- Joins a drone's landing leg to its skid.
- Datum: skid axis.
- Skid: 16 mm tube, running through.
- Leg: 25 mm tube with 1 mm wall, square to the skid, ending 18 mm above its axis. It leans 22° from upright, across the skid. It must come off for replacement and is cross-drilled 4.5 mm, square to the skid, 18 mm from its end.
- Ground: 24 mm below the skid axis at rest. The skid springs on rubber feet. This part must ground before 16 mm of travel, to spare the skid, but not before 12 mm.
- Load: 677 N when one skid lands first.
- Mud, wet grass, stones.
- Yearly need: 120.

Two tubes cross here, one fixed for good and one replaceable, so they are held differently. The skid is bonded in a 16.25 mm bore over the full 30 mm thickness. The leg slips 28 mm into a 25.03 mm bore, and an M4 bolt through fitting and tube closes a 3 mm slit on it.

The slit is 24 mm deep and stops 4 mm short of the bore's floor. Nearly 10 mm of solid metal remains between the two bores.

The foot is rounded at 10 mm about the skid axis. It therefore grounds after 24 - 10 = 14 mm, and the 22° lean does not change that. About 1.9 mm of wall stays under the skid there.

It is milled from 6061-T6: a 30 mm thick outline, 30 mm wide, that leaves 2.5 mm each side of the leg. At 120 a year a casting or forging tool would not repay itself.

The part in build123d (millimetres):

```python
"""Tee. The skid's axis is Z and the leg rises along +Y, drawn without its lean."""

from build123d import *

M4_CLEAR = 4.5
LEG_BORE = 25.03
SKID_D = 16
GLUE_PLAY = 0.25
FITTING, SLIT, SLIT_BRIDGE, BOLT_BACK = 30, 3, 4, 10
TEE_LEN, TEE_FLOOR, TEE_R = 46, 18, 10
CUT = Mode.SUBTRACT


def leg_mouth(length, angle):
    """The mouth of a leg bore in a fitting's XY plane; Z points out of it, X along the pinch bolt."""
    return Rot(0, 0, angle) * Pos(0, length) * Rot(-90, 0, 0)


def pinch_fitting(outline, mouth, depth):
    with BuildPart() as part:
        extrude(outline, amount=FITTING / 2, both=True)
        with Locations(mouth):
            Hole(LEG_BORE / 2, depth)
        with BuildSketch(Plane(mouth * Rot(90, 0, 0))):
            SlotOverall(2 * (depth - SLIT_BRIDGE), SLIT, rotation=90)
        extrude(amount=FITTING, both=True, mode=CUT)
        with Locations(mouth * Pos(0, 0, -BOLT_BACK) * Rot(0, 90, 0)):
            Hole(M4_CLEAR / 2, FITTING / 2)
    return part.part


def tee_outline():
    half, foot = FITTING / 2, Vector(TEE_R, 0).rotate(Axis.Z, -15)
    with BuildSketch() as sketch:
        with BuildLine():
            Polyline(foot, (half, 14), (half, TEE_LEN), (-half, TEE_LEN), (-half, 14), (-foot.X, foot.Y))
            ThreePointArc((-foot.X, foot.Y), (0, -TEE_R), foot)
        make_face()
    return sketch.sketch


with BuildPart() as part:
    add(pinch_fitting(tee_outline(), leg_mouth(TEE_LEN, 0), TEE_LEN - TEE_FLOOR))
    Hole((SKID_D + GLUE_PLAY) / 2)

result = part.part
```
